This piece joins a drone's landing leg to the plate above it. Datum: the leg tube's axis at the middle of the joint; x along the tube, z up.

- Hold a 20 mm round tube, and let it go again for repair.
- Seat against a flat plate whose underside is at z = 28. The plate has 5.5 mm holes at x = ±10, y = 0. M5 screws come down through them and reach 8 mm below the plate.
- Pass through a window in the plastic shell, 39 mm along x and 15 mm across, between z = 20 and 21.5.
- On one side the tank begins 17 mm from the tube's axis.
- Carry 200 N upwards, applied 195 mm out along x, in a hard landing.
- Stand pesticide and rinsing.

Quantity: 1,200 a year.

Seen along the tube, everything this joint needs is one constant section: a ring, a neck up to the plate and a lug below. I extrude it hollow in 6063-T6 and cut it 36 mm long, so only holes and a slit remain to be machined.

The ring is 26 mm outside with a 20.2 mm bore, which stays clear of the tank. The neck is 12 mm wide and passes the window with 1.5 mm on every side.

The landing load makes 39 N·m. Prying about the end of the neck, the far M5 screw sees about 1.3 kN. The threads are 11 mm deep, so the screws' 8 mm is all in thread.

A 2 mm slit runs down through the lug. Two M4 screws, 17 mm below the axis, close it on the tube. One side of the lug is clear and the other tapped, so no nuts are needed. The piece is anodised.

CAD program (FreeCAD, mm):

```python
"""Leg clamp."""

import FreeCAD as App
import Part
from FreeCAD import Vector

ARM_Z = 345  # arm axis over the floor
DECK_GAP = 48  # between the centre plates
PLATE_T = 2
LOWER_Z = ARM_Z - DECK_GAP / 2 - PLATE_T  # underside of the lower plate
PITCH = {3: 0.5, 4: 0.7, 5: 0.8, 6: 1.0, 8: 1.25}
CLEAR = {3: 3.4, 4: 4.5, 5: 5.5, 6: 6.6}
STUB_Z = 291
LEG_CLAMP_L = 36
LEG_CLAMP_D = 26
LEG_CLAMP_BORE = 20.2
LEG_CLAMP_NECK, LEG_CLAMP_LUG, LEG_CLAMP_SLIT = 12, 22, 2
LEG_CLAMP_SCREWS, LEG_CLAMP_THREAD, LEG_PINCH_Z = (-10, 10), 11, -17


def hole(d, depth, point, way):
    return Part.makeCylinder(d / 2, depth, point, way)


def blind_thread(d, depth, point, way):
    """A tapped hole with the tap drill three pitches deeper."""
    return [
        hole(d, depth, point, way),
        hole(d - PITCH[d], depth + 3 * PITCH[d], point, way),
    ]


def leg_clamp_body():
    barrel = Part.makeCylinder(
        LEG_CLAMP_D / 2, LEG_CLAMP_L, Vector(-LEG_CLAMP_L / 2, 0, 0), Vector(1, 0, 0)
    )
    neck = Part.makeBox(
        LEG_CLAMP_L,
        LEG_CLAMP_NECK,
        LOWER_Z - STUB_Z + LEG_CLAMP_LUG,
        Vector(-LEG_CLAMP_L / 2, -LEG_CLAMP_NECK / 2, -LEG_CLAMP_LUG),
    )
    body = barrel.fuse(neck).removeSplitter()
    # the four inner corners between barrel and neck
    corners = [
        e
        for e in body.Edges
        if abs(e.BoundBox.XLength - LEG_CLAMP_L) < 0.01
        and abs(abs(e.CenterOfMass.y) - LEG_CLAMP_NECK / 2) < 0.01
        and abs(e.CenterOfMass.z) < LEG_CLAMP_D / 2
    ]
    body = body.makeFillet(1, corners)
    bore = Part.makeCylinder(
        LEG_CLAMP_BORE / 2, LEG_CLAMP_L, Vector(LEG_CLAMP_L / 2, 0, 0), Vector(-1, 0, 0)
    )
    return body.cut(bore)


clamp = leg_clamp_body()
slit = Part.makeBox(
    LEG_CLAMP_L,
    LEG_CLAMP_SLIT,
    LEG_CLAMP_LUG,
    Vector(-LEG_CLAMP_L / 2, -LEG_CLAMP_SLIT / 2, -LEG_CLAMP_LUG),
)
clamp = clamp.cut(slit)

holes = []
for x in LEG_CLAMP_SCREWS:
    holes += blind_thread(5, LEG_CLAMP_THREAD, Vector(x, 0, LOWER_Z - STUB_Z), Vector(0, 0, -1))
for x in LEG_CLAMP_SCREWS:
    pinch = Vector(x, LEG_CLAMP_NECK / 2, LEG_PINCH_Z)
    holes.append(hole(CLEAR[4], LEG_CLAMP_NECK / 2, pinch, Vector(0, -1, 0)))
    holes.append(hole(4, LEG_CLAMP_NECK, pinch, Vector(0, -1, 0)))
for h in holes:
    clamp = clamp.cut(h)

result = clamp.removeSplitter()
Part.show(result)
```
